- Connects a metal module shell electrically to the host's cage: roof and both sides, at every insertion. 300,000 a year.
- Datum: the lid's underside; x forward from two 1.0 mm studs on it, which stand 6.8 mm apart and will hold the spring.
- Lid: two windows, 6.5 long and 2.4 wide, centred at x = 5.0, 2.3 mm each side of the middle. A screw boss of 3.4 mm diameter stands 1.0 mm behind the studs, on the middle line. A radius of 0.3 mm at its root widens it to 4.0 mm at the datum.
- Side walls: about 11.95 mm apart inside. One window in each, 6.5 long and 2.25 high, centred at x = 5.0 and about 3.3 mm below the datum.
- Cage: roof 1.25 mm above the datum, sides 7.0 mm from the middle. The shell can shift 0.2 mm sideways.
- Board: 4.45 mm below the datum, not to be touched.

All four contact points lie at the same x, so a single U-shaped band under the lid can carry four fingers. It is stamped from 0.1 stainless 301, which stays springy and needs no plating. The corners have a radius of 0.4, four times the thickness, because the strip is already hard.

The band is 11.6 wide and 5.1 long. Its legs end 0.2 above the board. Two holes fit the studs, and a 4.2 hole lets the boss through. A 3.8 hole would clear the boss itself, but it is 0.2 smaller than the boss's root, so its edge would ride on the radius there and hold the band about 0.02 off the lid. The 4.2 hole clears the root by 0.1 all round and leaves 0.4 of strip in front.

Each finger is 2.0 wide and points forward. It rises through its window in an arch and dips again at the tip, so the cage's edge meets a slope when the module goes in or out. The crests stand 1.55 above the lid's underside and 7.35 from the middle. That is 0.30 past the cage's roof and 0.35 past its sides, so 0.15 of side contact is left when the shell has shifted.

CAD program (CadQuery, mm):

```python
"""EMI spring. z = 0 is the face that lies against the lid; here x runs to the rear, and the studs stand at x = 30.7."""

import math

import cadquery as cq

SFP_H = 8.55
BELLY = 1.9
TOP = BELLY + SFP_H
GAP = 0.05
LID_UNDER = 9.6
SCREW_X = 31.7
EMI_T, EMI_R, EMI_W, EMI_FRONT, EMI_REAR, EMI_HOLE = 0.1, 0.4, 11.6, 29.2, 34.3, 4.2  # the hole clears the radius at the boss's root
STUD_X = 30.7
STUD_Y = 3.4
STUD_D = 1
FINGER_W, FINGER_Y, FINGER_Z = 2, 2.3, TOP - 4.1
FINGER_PATH = [(0.2, 47, 0.8), (0.2, -94, 3.5), (0.3, 0, 0)]


def strip(plane, start, heading, path, t):
    """The section of a bent strip, from the start of its left side: each step is a straight, a bend's angle and its inside radius."""
    out = []
    for straight, angle, radius in path:
        out += [(straight, 0, 0), (0, angle, radius)]
    back = [(straight, -angle, radius) for straight, angle, radius in reversed(out)]

    section = plane.moveTo(*start)
    for side in (out, back):
        for straight, angle, radius in side:
            if straight:
                section = section.polarLine(straight, heading)
            if angle:
                # the left side is the inside of a left bend and the outside of a right one
                r = radius if angle > 0 else radius + t
                chord = 2 * r * math.sin(math.radians(abs(angle) / 2))
                along = math.radians(heading + angle / 2)
                section = section.tangentArcPoint((chord * math.cos(along), chord * math.sin(along)), relative=True)
            heading += angle
        if side is out:
            section = section.polarLine(t, heading - 90)
            heading += 180
    return section.close()


t, bend = EMI_T, EMI_R + EMI_T
finger = [(s, -a, r) for s, a, r in FINGER_PATH]
band = [(EMI_W / 2 - bend, -90, EMI_R), (LID_UNDER - FINGER_Z + FINGER_W / 2 - bend, 0, 0)]

lid_plane = cq.Workplane("XZ", origin=(0, FINGER_Y, 0))
side_plane = cq.Workplane("XY", origin=(0, 0, FINGER_Z - LID_UNDER))

spring = (
    strip(cq.Workplane("YZ", origin=(EMI_FRONT, 0, 0)), (0, 0), 0, band, t)
    .extrude(EMI_REAR - EMI_FRONT)
    .union(strip(lid_plane, (EMI_FRONT, -t), 180, finger, t).extrude(FINGER_W / 2, both=True))
    .union(strip(side_plane, (EMI_FRONT, EMI_W / 2 - t), 180, finger, t).extrude(FINGER_W / 2, both=True))
    .mirror("XZ", union=True)
)
spring = spring.cut(cq.Workplane("XY").center(SCREW_X, 0).circle(EMI_HOLE / 2).extrude(-1))
spring = spring.cut(
    cq.Workplane("XY").center(STUD_X, 0).rarray(1, 2 * STUD_Y, 1, 2).circle(STUD_D / 2 + GAP).extrude(-1)
)

result = spring
```
